Design the pin on which a robot's swivel-stop lever turns, 1,200 a year. The lever is 36 mm thick with a 40 mm bore; it lies on the base's machined pad and swings 28° either way when the turret's dog pushes it. Under the pad, on the pin's axis, the iron base has a 30 mm bore 12.5 mm deep, then an M16 thread. In a crash the dog and the stop post together leave about 22 kN of side load on the pin. The lever must stay free to swing but must not lift off, and the turret's dog passes above from 6 mm over the pad, further in toward the swivel axis. The place is open to splashes and dust.

The pin takes shock, so it is 42CrMo4, turned from both ends and zinc plated.

A 29.92 mm spigot, 12 mm long, enters the base and carries the side load: 22,000 / (30 × 12) is about 61 MPa on the iron. Above it the journal is 39.92 mm across, which gives the lever 0.08 mm of play. The step between the two diameters seats on the pad, so the screw clamps the pin and not the lever.

The journal is 36.5 mm long for a 36 mm lever, which leaves 0.5 mm of end play. A 50 mm head, 6.5 mm thick, keeps the lever down. One M16 cap screw goes through the middle, with its head sunk 16 mm so that nothing stands above the pin.

CAD program (FreeCAD, mm):

```python
"""Stop pivot."""

import FreeCAD as App
import Part
from FreeCAD import Vector


def steps(start, *lengths):
    """A stepped contour from z = start: each (diameter, z) runs at that diameter as far as z."""
    ends = [start, *(z for _, z in lengths)]
    return [Vector(d / 2, 0, z) for (d, z1), z0 in zip(lengths, ends) for z in (z0, z1)]


LEAD_IN = 0.5
PILOT_PLAY = 0.08  # comes off the spigot
CLEARANCE = {3: 3.4, 4: 4.5, 5: 5.5, 6: 6.6, 8: 9, 10: 11, 12: 13.5, 16: 17.5, 20: 22}
CAP_HEAD = {3: (5.5, 2.5), 4: (7, 3), 5: (8.5, 4), 6: (10, 5), 8: (13, 6), 10: (16, 8), 12: (18, 10), 16: (24, 14), 20: (30, 17)}  # ISO 4762: head, socket
STOP_D = 50
STOP_SPIGOT = (30, 12)
STOP_SCREW = 16
STOP_SINK = 16
L_STOP_LENGTH = 43


def post(*lengths):
    (spigot, sunk), (_, top) = STOP_SPIGOT, lengths[-1]
    outside = steps(-sunk, (spigot - PILOT_PLAY, 0), *lengths)
    inside = steps(-sunk, (CLEARANCE[STOP_SCREW], top - STOP_SINK), (CAP_HEAD[STOP_SCREW][0] + 1, top))
    return revolved(contour(outside, inside))


LEVER_THICK = 36
LEVER_BORE = 40


def revolved(points):
    """A solid of revolution about the z axis from a closed contour."""
    face = Part.Face(Part.makePolygon(points + points[:1]))
    return face.revolve(Vector(0, 0, 0), Vector(0, 0, 1), 360)


def contour(outside, inside):
    """The closed contour of a turned piece, up the outside and down the bore, with its square outer corners broken."""
    points, broken = outside + inside[::-1], []
    for before, point, after in zip([points[-1], *points], points, [*points[1:], points[0]]):
        a, b = point - before, after - point
        if a.x * b.z - a.z * b.x > 0:
            broken += [point - a.normalize() * LEAD_IN, point + b.normalize() * LEAD_IN]
        else:
            broken.append(point)
    return broken


result = post((LEVER_BORE - PILOT_PLAY, LEVER_THICK + 0.5), (STOP_D, L_STOP_LENGTH))
Part.show(result)
```
